Four of these legs are the only springs under a 66 kg drone. Each leans 20° outward, and its foot slides outward on landing. Distances run up the leg from its lower end.
- All fittings are clamps bored 25.2.
- Skid fitting: socket 26 deep, with an M4 through-bolt at 14 in the plane of the lean.
- Brace fitting: centred at 166, with an M4 locating screw in the plane of the lean, from either side.
- Cross-tube fitting: from 390 to 437, with an M4 screw at 402 on one fore-and-aft side.
- Body socket: its floor is at 627, with an M4 screw at 613 on the opposite fore-and-aft side.
- A landing at 1.5 m/s presses up with 2.4 kN at the skid, whose axis lies 24 below the lower end. The leg must spring back straight.
- 480 a year; any leg must fit any corner.

What counts is bending at the lower edge of the cross-tube fitting, 414 mm up from the skid: 2.4 kN × 0.414 m × sin 20° = 340 N·m.

The clamps fix the outside at 25, so wall and alloy remain. A wall of 2 gives a section modulus of 770 mm³ and 442 MPa, plus 16 from the push along the tube; 7075-T6 yields near 500, a thin margin that a drop test must confirm. A wall of 1.5 would reach 554 and stay bent, and so would 6061 at either wall.

Drawn tube is sawn to 627 and drilled in a jig. Holes are 4.2 for M4. At the cross-tube fitting the hole lies fore and aft, in the neutral plane, where it costs the least strength. The two lower holes are in the plane of the lean, but there the bending is less than half.

These two go through both walls. The through-bolt needs that, and it lets the brace's screw enter from either side, so one drilling serves all four corners. The tube is anodised.

CAD program (OpenSCAD, mm):

```openscad
// Strut.

$fn = 96;

LEG_D = 25;
STRUT_WALL = 2;
PEG_HOLE = 4.2;  // in a tube, for the M4 screw that places it
STRUT_L = 627;
// up the strut from the skid
BRACE_AT = 190;
CROSS_AT = 426;
TEE_SEAT = 24;
TEE_BOLT = 14;  // from the floor of a socket to the screw that pins its tube

// Sides that a cross hole opens to, as turns about x from +z
UP = 0;
DOWN = 180;
FRONT = 90;  // -y
BACK = -90;  // +y

// Along x from 0; each cross hole is [x, the side that it opens to, diameter].
module tube(d, length, cross_holes, wall) {
    difference() {
        rotate([90, 0, 90])
            linear_extrude(length)
                difference() {
                    circle(d = d);
                    circle(d = d - 2 * wall);
                }
        for (hole = cross_holes)
            translate([hole[0], 0, 0])
                rotate([hole[1], 0, 0])
                    cylinder(d = hole[2], h = d);
    }
}

// Holes through both walls.
function across(places) =
    [for (x = places, side = [DOWN, UP]) [x, side, PEG_HOLE]];

STRUT_HOLES = concat(
    across([TEE_BOLT, BRACE_AT - TEE_SEAT]),
    [
        [CROSS_AT - TEE_SEAT, FRONT, PEG_HOLE],
        [STRUT_L - TEE_BOLT, BACK, PEG_HOLE]
    ]
);

module strut() {
    tube(LEG_D, STRUT_L, STRUT_HOLES, STRUT_WALL);
}

strut();
```
